Where a post passes through the plastic top of a robot's base, spilled drinks must not run down onto the electronics. The post is about 79 mm wide and more than 30 mm deep there; the opening leaves a gap of about 2 mm at its inner face and 2.5 mm at its flanks, and is open on the outer side, over a wheel that may get wet. The underside of the top is flat to about 19 mm outward of the post's inner face, and a steel deck lies 9 mm below it. Each robot has two such openings, so 4,000 seals are needed a year.

Closed-cell sponge with an adhesive face suits this gap: it takes up the scatter between post and shell and doesn't soak up drink. A steel-rule die cuts the whole outline in one stroke.

The seal is a U that wraps the inner face and both flanks. Its open side points outward, so liquid is led over the wheel and away from the deck. The cut-out is drawn 1.6 mm tighter than the post on all three sides, which keeps the foam pressed on. Outside the post the band is about 11 mm wide, which spans the gap and leaves 8 mm or more to stick to the shell. Its legs stop 17 mm outward of the post's inner face, while the shell above is still flat. At 4 mm thick it stays 5 mm clear of the deck.

The model, in CadQuery:

```python
"""Post seal. Closed-cell sponge under the top shell, which shuts the gap round a post and leads spills out over the wheel"""

import cadquery as cq

POST_W = 80
POST_SEAL_T, POST_SEAL_W, POST_SEAL_L, POST_SEAL_SQUEEZE = 4, 11, 17, 1.6


def post_seal_corners():
    """(x, y, radius), from the post's inner face."""
    flank, outer = POST_W / 2 - 0.7 - POST_SEAL_SQUEEZE, POST_W / 2 + POST_SEAL_W
    half = [(POST_SEAL_SQUEEZE, flank, 0.5), (POST_SEAL_L, flank, 1), (POST_SEAL_L, outer, 3), (-POST_SEAL_W, outer, 3)]
    return half + [(x, -y, radius) for x, y, radius in reversed(half)]


corners = post_seal_corners()
seal = cq.Workplane("XY").polyline([c[:2] for c in corners]).close().extrude(POST_SEAL_T)
for x, y, radius in corners:
    seal = seal.edges("|Z").edges(cq.selectors.NearestToPointSelector((x, y, POST_SEAL_T / 2))).fillet(radius)

result = seal
```
